Ball caster for a desktop robot: this part closes the cup from above and takes the push of the balls.

All heights in mm from the cup's top face, up positive; centre on the large ball's axis, screws along x.
- Large ball: 12 across, centre at −8
- Four support balls: 3 across, tops at −1.48, centres 5.57 out at 45° to x, in round pockets 3.2 across, each with a window through the cup's wall, 2.6 wide at the ball's centre
- Cup: round, 15.5 across, with ears 5 wide reaching x = ±10.5
- Spacer above: seat at +1, with a bore 10.4 across to be centred on the lid
- Screws: 2 mm, passing at x = ±8.25
- Sensors stand at x = ±10.9
- Load: 50 N up through the balls in a hard push; the large ball must then be stopped before it forces the small ones out sideways
- 10,000 a year, running dry

The lid is a thin plate with a job on each face, which suits one moulding. The balls rub on it dry, so it is PA6.

The plate is 1 mm thick and follows the cup's outline, ears included, with 2.2 mm holes for the screws.

Underneath, four pegs 2.9 mm across reach 1.48 mm down into the pockets and meet the support balls. They carry the normal load, and they also guide the lid onto the cup. The screws then centre it, with 0.1 mm of play a side against the pegs' 0.15 mm or more.

Between them a ring with a 4 mm bore hangs 1.84 mm down. Its edge is 0.5 mm above the large ball as drawn. Under load the small balls move 0.2 mm outward, against the edges of their windows, and the large ball rises 0.25 mm. That leaves 0.25 mm, so in ordinary running the ball doesn't touch the ring. A hard push can wedge the small balls further into the windows. When they are 0.4 mm out the large ball meets the ring, and the rest of the load goes straight into the lid. To get out they would have to move about 1 mm.

On top, a ring 10.2 mm across and 1.2 mm high enters the spacer's 10.4 mm bore. Its sides lean 5°, so it finds the bore easily.

CAD program (CadQuery, mm):

```python
"""Caster lid. Here z = 0 is the floor under the large ball; the cup's top face, the brief's zero, is at z = 14."""

import math
import cadquery as cq

M2_CLEAR = 2.2
DRAFT = 1


def both(x, y):
    return [(x, y), (-x, y)]


def polar(r, angle):
    return r * math.cos(math.radians(angle)), r * math.sin(math.radians(angle))


CASTER_SCREW_X = 8.25  # set out far enough to leave 1 of wall beside the ball's bore
BALL_D, SMALL_BALL_D, SMALL_BALL_ANGLE = 12, 3, 48
CUP_D = 15.5
CUP_TOP = 14
CUP_EAR_D = 5
CUP_EAR_OUT = 10.5
EAR_BLEND = 0.7
LID_T = 1
LID_PILOT_H, SPACER_BORE, PEG_D = 1.2, 10.4, 2.9
BALL_STOP_BORE, BALL_STOP_GAP = 4, 0.5  # a ring under the lid, clear of the large ball as it runs
BALL_STOP_Z = BALL_D / 2 + math.sqrt(BALL_D ** 2 - BALL_STOP_BORE ** 2) / 2 + BALL_STOP_GAP
SPACER_Z = CUP_TOP + LID_T
SMALL_BALL_RISE, SMALL_BALL_OUT = polar((BALL_D + SMALL_BALL_D) / 2, SMALL_BALL_ANGLE)
SMALL_BALL_Z = BALL_D / 2 + SMALL_BALL_RISE
SMALL_BALL_TURNS = [45, 135, 225, 315]


def caster_ears(z):
    return cq.Workplane("XY", origin=(0, 0, z)).slot2D(2 * CUP_EAR_OUT, CUP_EAR_D)


def is_ear_root(e):
    """The four upright edges in which the ears meet the barrel."""
    c = e.Center()
    return abs(c.z - CUP_TOP - LID_T / 2) < 0.1 and abs(abs(c.y) - CUP_EAR_D / 2) < 0.3 and abs(c.x) < CUP_D / 2


def ring(z, outer_r, inner_r, height, taper):
    """A ring whose wall thins upwards by the taper on both sides."""
    plane = cq.Workplane("XY", origin=(0, 0, z))
    bore = plane.circle(inner_r).extrude(height, taper=-taper)
    return cq.Workplane("XY", origin=(0, 0, z)).circle(outer_r).extrude(height, taper=taper).cut(bore)


lid = (
    cq.Workplane("XY", origin=(0, 0, CUP_TOP))
    .circle(CUP_D / 2)
    .extrude(LID_T, taper=DRAFT)
    .union(caster_ears(CUP_TOP).extrude(LID_T, taper=DRAFT))
)
lid = lid.edges().filter(is_ear_root).fillet(EAR_BLEND)

# pilot for the spacer
pilot_r = SPACER_BORE / 2 - 0.1
lid = lid.union(ring(SPACER_Z, pilot_r, pilot_r - LID_T, LID_PILOT_H, 5))

# pegs that the small balls run on
pegs = (
    cq.Workplane("XY", origin=(0, 0, CUP_TOP))
    .polarArray(SMALL_BALL_OUT, SMALL_BALL_TURNS[0], 360, len(SMALL_BALL_TURNS))
    .circle(PEG_D / 2)
    .extrude(SMALL_BALL_Z + SMALL_BALL_D / 2 - CUP_TOP, taper=5)
)
lid = lid.union(pegs)

# stops the large ball before it can wedge the small ones out through their windows
lid = lid.union(ring(BALL_STOP_Z, BALL_STOP_BORE / 2 + LID_T, BALL_STOP_BORE / 2, CUP_TOP - BALL_STOP_Z, -DRAFT))

screw_holes = (
    cq.Workplane("XY", origin=(0, 0, CUP_TOP))
    .pushPoints(both(CASTER_SCREW_X, 0))
    .circle(M2_CLEAR / 2)
    .extrude(LID_T)
)
result = lid.cut(screw_holes)
```
